A toy gamepad has a tiny slide switch on its circuit board, and its lever ends just below the face. We need a cap for the lever that a child's fingertip can move.

Datum is the gamepad's face, at the middle of the travel; x is the direction of travel. The lever is 2 mm square, its top is 0.3 mm under the face, and it moves 1 mm to each side. The slot in the face is 8.6 mm along x and 4.3 mm wide, through a wall 2.1 mm thick. The switch's case begins 4.3 mm under the face.

The cap is already on the lever when the board comes up to the front from behind, so it has to pass through the slot. Indoor use, light finger force. Please plan for 100,000 a year.

The cap has to pass the slot from behind, which rules out a flange above the face, but not one behind the wall. So it is a block, 4.4 x 3.9 mm at its foot, with a flange there, moulded in ABS. Across the slot it has 0.2 mm of play on each side, and 1.1 mm is left at each end of the travel.

It stands 1.1 mm above the face, with three grooves 0.4 mm deep across its top for a fingertip. Below, it reaches to 3.4 mm under the face, 0.9 mm short of the switch's case.

The lever goes into a square socket, 0.06 mm under size, until it meets the roof. The socket's mouth is chamfered so that the cap finds the lever. Its walls are 0.9 mm or more, at the chamfered mouth too. This press grip over some 2.8 mm holds the cap on its lever, and the force to pull it off has to be tested.

On a toy that grip isn't enough: a plain block 3.9 mm wide that works loose leaves through the 4.3 mm slot, and a small child can swallow it. So the flange is 1 mm thick and 5.5 mm wide across the slot. It lies 0.3 mm behind the wall, and reaches 0.6 mm past the slot on each side. A loose cap can rise only those 0.3 mm, and the lever stays 2.8 mm deep in its socket. A pull of 50 N, half on each side and 0.5 mm out from the block, bends the flange with 17 MPa, and ABS bears about 40.

The sides taper by 0.7 degrees toward the top, and the mould parts at the foot, which is hidden.

The model, in CadQuery:

```python
"""Pad slider."""

import cadquery as cq

DRAFT = 0.7
GRIP = 0.06  # how much narrower the socket is than the lever

PAD_SLIDER = (4.4, 3.9, 1.1)
FOOT_Z, FLANGE_W, FLANGE_T = -3.4, 5.5, 1  # the flange is wider than the slot, and keeps a loose cap behind the wall

length, width, top = PAD_SLIDER

# origin: the gamepad's face
foot = cq.Workplane("XY", origin=(0, 0, FOOT_Z))
body = foot.rect(length, width).extrude(top - FOOT_Z, taper=DRAFT)
flange = foot.rect(length, FLANGE_W).extrude(FLANGE_T, taper=DRAFT)

grooves = (
    cq.Workplane("XY", origin=(0, 0, top - 0.4))
    .rarray(1.1, 1, 3, 1)
    .rect(0.6, 2 * width)
    .extrude(1.4)
)

socket = (
    cq.Workplane("XY", origin=(0, 0, FOOT_Z - 0.4))
    .rect(2 - GRIP, 2 - GRIP)
    .extrude(-0.3 - (FOOT_Z - 0.4))
)
lead_in = (
    cq.Workplane("XY", origin=(0, 0, FOOT_Z - 0.01))
    .rect(2.6, 2.6)
    .extrude(0.41, taper=45)
)

result = body.union(flange).cut(grooves).cut(socket).cut(lead_in)
```
